In a 200 V motor, each stator tooth carries a coil of 0.85 mm wire. This part keeps the wire off one flank of the tooth. Positions are from the motor axis and the tooth's middle line.

- Flank: 3 mm from the middle line, from 23.7 to 31.9 mm out, with 0.7 mm corner radii
- At its inner end the tooth tip overhangs sideways by 2.2 mm; at its outer end the yoke runs square to the tooth until 6.1 mm from the middle line, then closes the slot with a flat floor 32.4 mm out, measured on the slot's middle line, 15° from the tooth
- The yoke is cut on that line. It hinges open by up to 30° for winding and closes afterwards, with the liners in place
- Core length 45 mm; the insulation must stand past both ends
- Winding temperature up to 130 °C
- Takes as little winding room as possible
- 1.2 million a year, for both flanks of twelve teeth

Winding room matters most, so this is polyester film 0.25 mm thick; a moulded wall would be thicker. PET film suits 130 °C. At 1.2 million a year it is cut on a steel-rule die and creased hot over a form.

Three creases fit it to the slot: a 2.6 mm lip under the tooth tip (the last 0.4 mm stands past the tip's edge), the flank, the root of the yoke, and the flat floor. Held between tip and yoke, it stays with its own tooth when the core opens.

A film across the whole slot would bridge the yoke's cut and be pulled or pinched as the hinge moves. This one ends 0.2 mm short of the cut.

It is 46 mm long, so 0.5 mm stands out at each end of the core. Its ends are alike, so the same piece turned over fits the other flank.

CAD program (CadQuery, mm):

```python
"""Slot liner."""

import math
import cadquery as cq

TEETH = 12
SHEET = 0.5
CORE_SHEETS = 90
CORE_L = SHEET * CORE_SHEETS
TOOTH_W = 6
SLOT_IN = 23.7
SLOT_OUT = 31.9
SLOT_R = 0.7
SLOT_FLOOR = 32.4  # a flat between two coils, which keeps the yoke deep at its hinge
LINER, LINER_LIP, LINER_PROUD = 0.25, 2.6, 0.5
LINER_GAP = 0.4


def polar(r, angle):
    return r * math.cos(math.radians(angle)), r * math.sin(math.radians(angle))


def turned(point, angle):
    (c, s), (x, y) = polar(1, angle), point
    return c * x - s * y, s * x + c * y


HALF_PITCH = 180 / TEETH


def slot_corners(inset=0):
    """One side of a slot that lies along x: lip, tooth neck, tooth root, and the end of the floor."""
    flank, near, far = TOOTH_W / 2 + inset, SLOT_IN + inset, SLOT_OUT - inset
    knee = (SLOT_FLOOR - inset - polar(far, HALF_PITCH)[0]) / polar(1, HALF_PITCH)[1]
    return [turned(p, -HALF_PITCH) for p in [(near, TOOTH_W / 2 + LINER_LIP), (near, flank), (far, flank), (far, knee)]]


def filleted(outline):
    points = [p[:2] for p in outline]
    shape = cq.Sketch().polygon(points + points[:1])
    for x, y, r in outline:
        if r:
            shape = shape.reset().vertices(cq.selectors.NearestToPointSelector((x, y, 0))).fillet(r)
    return shape.reset()


def liner_section():
    def side(inset):
        lip, *walls = slot_corners(inset)
        return [(*lip, 0), *[(*corner, SLOT_R - inset) for corner in walls], (SLOT_FLOOR - inset, -LINER_GAP / 2, 0)]

    return filleted(side(0) + side(LINER)[::-1])


liner = cq.Workplane("XY").placeSketch(liner_section()).extrude(CORE_L / 2 + LINER_PROUD, both=True)

result = liner
```
